Where a robot's wrist joins its forearm, a hollow shaft passes through. A ring is needed there to hold the shaft's bearing in place and to keep the wrist's grease out of the forearm.

Datum: the rear face of the bearing, x = 0, negative toward the forearm.

- The ring sits in the wrist housing's bore, 72 mm, the same bore that holds the bearing.
- Bearing: 50 × 72 × 12 mm. Only its outer ring, from 65 mm diameter outward, may be touched.
- The forearm's end face presses on the ring at a nominal x = −13. It is a flat annulus from 56 to 88 mm diameter.
- The shaft is 48 mm and turns at up to about 2,400 rpm.
- A lip seal, 48 × 62 × 8 mm, has to be housed.
- The shaft's end float varies from wrist to wrist and must be taken up here.

Needed: 300 a year.

The room is 13 mm long, and an 8 mm seal has to fit into it. The ring therefore has three bores: 52 mm for 4.5 mm, of which facing leaves about 3 mm, which clears the shaft and backs the seal, then 62 mm for the seal, then 65 mm for the last 2 mm. That last step keeps it off all but the bearing's outer ring. A square edge at the start of the 62 mm bore could shave the seal as it is pressed in, so that edge has a chamfer 1 mm long at 15°, which leaves 7 mm of straight seat.

The lip closes the way along the shaft. An O-ring in a groove round the outside closes the other way, between ring and housing. Between the groove's floor and the seal's seat 3.5 mm of metal remain.

The outside is 71.9 mm, an easy slide in the bore, because the bearing needs only to be held endwise. At assembly the ring's end is faced to suit the float of that wrist. Aluminium 6061-T6 makes this a quick cut, and the ring carries little more than a clamping load. It is turned from tube.

A ring 13 mm long, which is the nominal room, would have nothing to face off where the room comes out longer. General tolerances of ±0.3 mm on the housing's depth, ±0.3 mm on the shaft and ±0.1 mm on the forearm's pilot, with the shaft's two bearings each up to 0.12 mm narrow, can add 0.94 mm, and the ring itself may come out 0.2 mm short, which makes 1.14 mm. The ring is therefore turned 14.5 mm long, with the extra 1.5 mm on the forearm's end, and faced there. Facing takes that end's chamfers off too, so its edges are broken again.

The housing, the shaft and one narrow bearing can also set the ring's bearing 0.72 mm deeper in its bore, and the bore may end 0.2 mm early: 0.92 mm in all, where the housing has 0.5 mm to spare. The bearing could then stop against the bore's end with float left in the shaft, so the housing's designer is asked for 1 mm there.

The part in CadQuery (millimetres):

```python
"""Bearing spacer. The brief's x is z here, measured from the wrist's centre: the bearing's rear face is at z = -143, and the forearm lies toward -z."""

import math
import cadquery as cq

WRIST_X = 1000
B6910_D = 72
J5_SOCKET_SEAL_D, J5_SOCKET_SEAL_WIDTH = 62, 8
CORD_GROOVE = 2.7
CORD_DEPTH = 1.5
FOREARM_END = 840
END_PILOT = 4
J5_SOCKET_D = 48
J5_SOCKET_BEARING = -143
J5_SOCKET_SEAL_X = -153
STOCK = 1.5  # on the forearm's end, to be faced to each wrist's room
SEAL_CHAMFER = (1, 15)  # where the lip seal is pressed in: its length, and its angle to the axis

HEAD_END = FOREARM_END - WRIST_X

edge = 0.5
start = HEAD_END + END_PILOT - STOCK
r_outer = (B6910_D - 0.1) / 2
r_shaft = (J5_SOCKET_D + 4) / 2
r_seal = J5_SOCKET_SEAL_D / 2
r_mouth = 65 / 2
seal_end = J5_SOCKET_SEAL_X + J5_SOCKET_SEAL_WIDTH
length, angle = SEAL_CHAMFER
rise = length * math.tan(math.radians(angle))

# it holds the lip seal, and is faced to take up the shaft's end float
spacer = (
    cq.Workplane("XZ")
    .polyline([
        (r_outer - edge, start),
        (r_outer, start + edge),
        (r_outer, J5_SOCKET_BEARING - edge),
        (r_outer - edge, J5_SOCKET_BEARING),
        (r_mouth + edge, J5_SOCKET_BEARING),
        (r_mouth, J5_SOCKET_BEARING - edge),
        (r_mouth, seal_end),
        (r_seal + rise, seal_end),
        (r_seal, seal_end - length),
        (r_seal, J5_SOCKET_SEAL_X),
        (r_shaft, J5_SOCKET_SEAL_X),
        (r_shaft, start + edge),
        (r_shaft + edge, start),
    ])
    .close()
    .revolve(360, (0, 0), (0, 1))
)

o_ring_groove = (
    cq.Workplane("XY", origin=(0, 0, J5_SOCKET_SEAL_X + 4 - CORD_GROOVE / 2))
    .circle(B6910_D / 2 + 0.5)
    .circle(B6910_D / 2 - CORD_DEPTH)
    .extrude(CORD_GROOVE)
)

result = spacer.cut(o_ring_groove)
```
